- Joins a rotating tool shaft to the guide of a sprung suction nozzle, on a fast picking robot. Heights count upward from the guide's seating face.
- Below: the guide's spigot, M12 x 1, 6 mm long.
- Above: the shaft's spigot, M8, 7 mm long. Its shoulder is at 19 mm.
- Between them a 7 mm plunger slides. Its top stands at 5 mm and rises to 9 mm when the nozzle touches a part.
- A vacuum of 0.8 bar passes through the inside.
- Design load: a 0.5 kg part at 30 m/s², about 20 N, and 0.09 N m of turning torque.
- It must unscrew for cleaning. 120 a year.

The piece is a threaded sleeve that has to stay light and leave the plunger room. I turn it from 6061 bar, 16 mm across and 19 mm long, so that it closes against both shoulders.

From below, the M12 x 1 thread runs 7.5 mm deep for a 6 mm spigot, so the guide seats on its face and not on the thread's end. An 11 mm bore continues to 9.5 mm. The plunger rises to 9 mm, so it stops half a millimetre short of the step.

Above that the bore is M8 to the top. The shaft's spigot ends at 12 mm, 3 mm above the raised plunger.

Around the larger thread 2 mm of wall remains, ample for 20 N. The threads are set in sealant, which makes them airtight and keeps them from turning loose. Both ends are chamfered 0.5 mm.

The sleeve must unscrew for cleaning, and on a smooth round one a spanner finds no hold to break the sealant. So I mill two flats on it, 14 mm across, from 11 mm up to the top; they leave 3 mm of wall around the M8. The shaft and the guide are smooth and round too, and the shaft would turn along with the spanner, so each needs two flats of its own for a second spanner to hold. I ask their designers for these: 11 mm across and 8 mm high on the shaft's 13 mm body, turned away from its set screw, and 12 mm across and 6 mm high on the guide's 14 mm nose, turned away from the plunger's pin. Without them the sleeve still can't be unscrewed properly.

The part in CadQuery (millimetres):

```python
"""Nozzle collar."""

import cadquery as cq

HOLDER_THREAD = (8, 7)
NOZZLE_COLLAR, COLLAR_ROOM = (16, 19), 9.5  # heights from here on count from the collar's lower face
GUIDE_THREAD = (12, 1, 6)  # size, pitch, length
COLLAR_FLATS = (14, 11)  # for a spanner: width across, and the height where they begin


def bore(d, depth):
    return cq.Workplane("XY").circle(d / 2).extrude(depth)


d, length = NOZZLE_COLLAR
size, pitch, deep = GUIDE_THREAD
across, start = COLLAR_FLATS

flats = (
    cq.Workplane("XY", origin=(0, 0, start))
    .pushPoints([(s * (across / 2 + 2), 0) for s in (-1, 1)])
    .rect(4, d)
    .extrude(length - start)
)

collar = (
    cq.Workplane("XY")
    .circle(d / 2)
    .extrude(length)
    .edges("%CIRCLE")
    .chamfer(0.5)
    .cut(bore(HOLDER_THREAD[0], length))
    .cut(bore(size, deep + 1.5 * pitch))
    .cut(bore(size - pitch, COLLAR_ROOM))
    .cut(flats)
)

result = collar
```
